Please design the foot of a pedestal for a raised computer-room floor. It stands on a concrete slab, which may be damp, and carries an upright steel tube at its centre.

Measured from the tube's axis:
- The tube is 22 mm outside and 18.8 mm inside. Its square-cut lower end is joined permanently to the foot.
- Installers either glue the foot down or use four M8 anchors on an 80 mm square, with washers 16 mm across. The anchors' washers need flat seats.

The tube brings down 22,000 N along its axis. In a bay that stands alone, a load of 4,450 N can also act 18 mm off the axis, a tipping moment of 80 N·m. We need 1,200,000 a year.

The anchors set the outline. Holes of 9 mm on an 80 mm square reach 44.5 mm from the centre lines, so a 100 mm square leaves 5.5 mm of steel outside them.

At 1.2 million a year this is a press part: 2 mm DC01, blanked, embossed and pierced. A flat 2 mm sheet would flex under the tipping moment, so a frame bead, a ring and four diagonal ribs stand 2 mm proud. Their walls slope at 35°, which forms easily. The frame bends inward round each anchor hole to leave a flat for the washer.

The middle stays down on the slab, so the tube's load goes straight through the sheet and doesn't bend a raised bead. Four rounded noses of the ring reach in towards the tube and stiffen this seat.

Foot and tube are zinc plated together against the damp. An 8 mm centre hole lets the bath run out of the tube.

The part in FreeCAD (millimetres):

```python
"""Base."""

from math import cos, degrees, radians, sin, sqrt, tan
import FreeCAD as App
import Part
from FreeCAD import Vector

PLATE_R = 1.5
BASE_W, BASE_T = 100, 2
ANCHOR_D, ANCHOR_SPAN = 9, 80  # ISO 273 clearance for M8 slab anchors
DRAIN_D = 8  # lets the plating bath out of the tube
BEAD_H, BEAD_SLOPE, BEAD_R = 2, 35, 2
BEAD_OUT, BEAD_IN, BEAD_CORNER, ANCHOR_LAND = 86, 79, 2.5, 12  # at the crest
RIB_W, RIB_ROOT, RING_R, POCKET_R = 4, 5, 23, 7.5
LOBE_AT, LOBE_R = 8.5, 10.5  # the tube's seat

# An outline is a list of circles (centre, radius) joined by their tangents, with
# the material on its left. The radius is negative where the outline turns right.


def shift(skin, slope):
    """How far the corner of a slope moves sideways through a sheet's thickness."""
    return skin * tan(radians(slope / 2))


def turned(outline, angle):
    """An outline turned about the Z axis."""
    rotation = App.Rotation(Vector(0, 0, 1), angle)
    return [(rotation.multVec(centre), radius) for centre, radius in outline]


def plate_outline():
    """The square rim."""
    at = BASE_W / 2 - PLATE_R
    corner = [(Vector(at, at, 0), PLATE_R)]
    return [circle for angle in (0, 90, 180, 270) for circle in turned(corner, angle)]


def frame_outline():
    """A square that leaves room for the anchors."""
    mid = ANCHOR_SPAN / 2
    far = BEAD_OUT / 2 - BEAD_CORNER
    end = mid - sqrt((ANCHOR_LAND + BEAD_CORNER) ** 2 - (far - mid) ** 2)
    corner = [
        (Vector(far, end, 0), BEAD_CORNER),
        (Vector(mid, mid, 0), -ANCHOR_LAND),
        (Vector(end, far, 0), BEAD_CORNER),
    ]
    return [circle for angle in (0, 90, 180, 270) for circle in turned(corner, angle)]


def pocket_outline():
    """The pocket on the +X side, between the frame, two ribs and the ring."""
    rib = RIB_W / 2 + RIB_ROOT
    along = sqrt((RING_R + RIB_ROOT) ** 2 - rib**2)
    x, y = (along + rib) / sqrt(2), (along - rib) / sqrt(2)
    far = BEAD_IN / 2 - POCKET_R
    corner = far - (RIB_W / 2 + POCKET_R) * sqrt(2)
    return [
        (Vector(0, 0, 0), RING_R),
        (Vector(x, y, 0), -RIB_ROOT),
        (Vector(far, corner, 0), -POCKET_R),
        (Vector(far, -corner, 0), -POCKET_R),
        (Vector(x, -y, 0), -RIB_ROOT),
    ]


def seat_outline():
    """Four lobes with rounded noses between them."""
    at = LOBE_AT / sqrt(2)
    nose = at + sqrt((LOBE_R + BEAD_CORNER) ** 2 - at**2)
    lobe = [(Vector(at, at, 0), -LOBE_R), (Vector(nose, 0, 0), BEAD_CORNER)]
    return [circle for angle in (0, -90, -180, -270) for circle in turned(lobe, angle)]


def normal_between(first, second):
    """The outline's outward normal where it passes from one circle to the next."""
    step = second[0] - first[0]
    across = (first[1] - second[1]) / step.Length
    # circles that touch have no straight between them
    along = sqrt(1 - across**2) if abs(across) < 1 - 1e-9 else 0
    step.normalize()
    return step * across + Vector(step.y, -step.x, 0) * along


def arcs(outline):
    """Centre, radius, first normal and last normal of each arc."""
    normals = [normal_between(a, b) for a, b in zip(outline, outline[1:] + outline[:1])]
    return [
        (centre, radius, start, end)
        for (centre, radius), start, end in zip(outline, normals[-1:] + normals[:-1], normals)
    ]


def level(outline, less, z):
    """The outline as a wire at a height, moved into the material by less."""
    spans = []
    for centre, radius, start, end in arcs(outline):
        middle = (start + end).normalize()
        spans.append(
            [centre + n * (radius - less) + Vector(0, 0, z) for n in (start, middle, end)]
        )
    edges = []
    for before, span in zip(spans[-1:] + spans[:-1], spans):
        if (span[0] - before[2]).Length > 1e-6:
            edges.append(Part.LineSegment(before[2], span[0]).toShape())
        edges.append(Part.Arc(*span).toShape())
    return Part.Wire(edges)


def section(centre, radius, normal, profile):
    """The bead's side as a wire across the outline: foot arc, slope, crest arc."""
    p = [centre + normal * (radius - less) + Vector(0, 0, z) for less, z in profile]
    return Part.Wire(
        [
            Part.Arc(p[0], p[1], p[2]).toShape(),
            Part.LineSegment(p[2], p[3]).toShape(),
            Part.Arc(p[3], p[4], p[5]).toShape(),
        ]
    )


def bead_side(outline, profile):
    """The faces of a bead's side, all along an outline."""
    faces = []
    spans = arcs(outline)
    for span, following in zip(spans, spans[1:] + spans[:1]):
        centre, radius, start, end = span
        wire = section(centre, radius, start, profile)
        angle = degrees(start.getAngle(end))
        faces += wire.revolve(centre, start.cross(end), angle).Faces
        straight = following[0] + end * following[1] - centre - end * radius
        if straight.Length > 1e-6:
            faces += section(centre, radius, end, profile).extrude(straight).Faces
    return faces


def base_form(skin):
    """The faces of the base with its beads: skin 0 gives the upper face, skin BASE_T the underside."""
    flat, less = BASE_T - skin, shift(skin, BEAD_SLOPE)
    crest = flat + BEAD_H
    run = BEAD_H / tan(radians(BEAD_SLOPE))

    # a frame, four ribs and a ring
    outlines = [frame_outline()]
    for angle in (0, 90, 180, 270):
        outlines.append(turned(pocket_outline(), angle))
    # it lies on the slab, under the tube; four noses stiffen it
    outlines.append(seat_outline())

    crest_r, foot_r = BEAD_R + BASE_T - skin, BEAD_R + skin
    top = less + shift(crest_r, BEAD_SLOPE)
    foot = less - run - shift(foot_r, BEAD_SLOPE)
    turns = [radians(a) for a in (0, BEAD_SLOPE / 2, BEAD_SLOPE)]
    profile = [(foot + foot_r * sin(a), flat + foot_r * (1 - cos(a))) for a in turns]
    profile += [
        (top - crest_r * sin(a), crest - crest_r * (1 - cos(a))) for a in reversed(turns)
    ]

    flat_wires = [level(plate_outline(), 0, flat)] + [level(o, foot, flat) for o in outlines]
    crest_wires = [level(o, top, crest) for o in outlines]
    faces = Part.makeFace(flat_wires, "Part::FaceMakerBullseye").Faces
    faces += Part.makeFace(crest_wires, "Part::FaceMakerBullseye").Faces
    for outline in outlines:
        faces += bead_side(outline, profile)
    return faces


rim = level(plate_outline(), 0, 0).extrude(Vector(0, 0, BASE_T)).Faces
base = Part.Solid(Part.Shell(base_form(0) + base_form(BASE_T) + rim))

for x in (-ANCHOR_SPAN / 2, ANCHOR_SPAN / 2):
    for y in (-ANCHOR_SPAN / 2, ANCHOR_SPAN / 2):
        base = base.cut(Part.makeCylinder(ANCHOR_D / 2, 4 * BASE_T, Vector(x, y, -BASE_T)))
drain = Part.makeCylinder(DRAIN_D / 2, 4 * BASE_T, Vector(0, 0, -BASE_T))

result = base.cut(drain)
Part.show(result)
```
